- Needed: 2,400 a year.
- Job: the bearing surface between a forearm rod and a steel ball in a fast picking robot.
- Ball: 20 mm, hardened and ground, on an 11 mm neck that leans up to 40° in any direction.
- Seat in the aluminium rod end: a 24 mm half ball, straight for 3 mm past the ball's centre. A groove 24.8 mm across and 1.2 mm wide ends 1.4 mm past the centre. In the middle of the seat's back is an M5 hole, for a screw that pushes a worn cup out.
- Springs press the cup onto the ball with about 155 N. Rod force acts across the opening: up to 920 N in heavy picks, 1,320 N at peak.
- In a crash the rod must come off its ball without damage; fitters also take rods off by hand.
- Runs dry, without grease, near wrapped food. Replaceable.

Acetal runs dry against hardened steel, and at 2,400 a year the cup is worth a mould.

It is a half ball with a bore of 20.1 mm, so the wall is 1.95 mm. The bore carries on straight for 3 mm past the ball's centre. Force across the opening therefore meets a wall and not an edge. There is no lip: the springs alone keep the cup on, and a crash or a hand pulls it off.

The mouth can't be much longer. At 3 mm, with its 0.5 mm chamfer, the neck can lean about 44°; at 5 mm it would touch at about 36°, short of the 40° asked.

Outside, a ring 0.3 mm high clicks into the seat's groove. The mould parts on that ring, so nothing is undercut and the tool needs no slides. Wear will be fastest in heavy picks, which is why the cup only snaps in.

The model, in FreeCAD:

```python
"""Socket cup. A half ball with a straight mouth: only the springs keep it on its stud, so a rod comes off by hand or in a crash."""

import FreeCAD as App
import Part
from FreeCAD import Vector

LEAD = 0.5
BALL_D = 20
SOCKET_FACE = 3
CUP_D, CUP_PLAY = 24, 0.1
BARB, BARB_Z, BARB_L = 0.3, 1.4, 1.2  # a ring round the cup that clicks into the socket


def half_ball(d):
    """The lower half of a ball about the origin."""
    return Part.makeSphere(d / 2, Vector(0, 0, 0), Vector(0, 0, 1), -90, 0, 360)


def hole(d, depth, top, lead=0):
    """A hole down from height top, with a lead-in."""
    bore = Part.makeCylinder(d / 2, depth, Vector(0, 0, top - depth))
    if lead:
        bore = bore.fuse(Part.makeCone(d / 2, d / 2 + lead, lead, Vector(0, 0, top - lead)))
    return bore


def cup_outside(d):
    """A cup's back: a short land, then a half ball."""
    return half_ball(d).fuse(Part.makeCylinder(d / 2, SOCKET_FACE))


def cup_body():
    r = CUP_D / 2
    barb_ramp = Part.makeCone(r, r + BARB, BARB_L - 0.2, Vector(0, 0, BARB_Z - BARB_L))
    barb_land = Part.makeCylinder(r + BARB, 0.2, Vector(0, 0, BARB_Z - 0.2))
    barb = barb_ramp.fuse(barb_land)
    return cup_outside(CUP_D).fuse(barb).removeSplitter()


cup = cup_body()
cup = cup.cut(half_ball(BALL_D + CUP_PLAY))
cup = cup.cut(hole(BALL_D + CUP_PLAY, SOCKET_FACE, SOCKET_FACE, LEAD))

result = cup.removeSplitter()
Part.show(result)
```
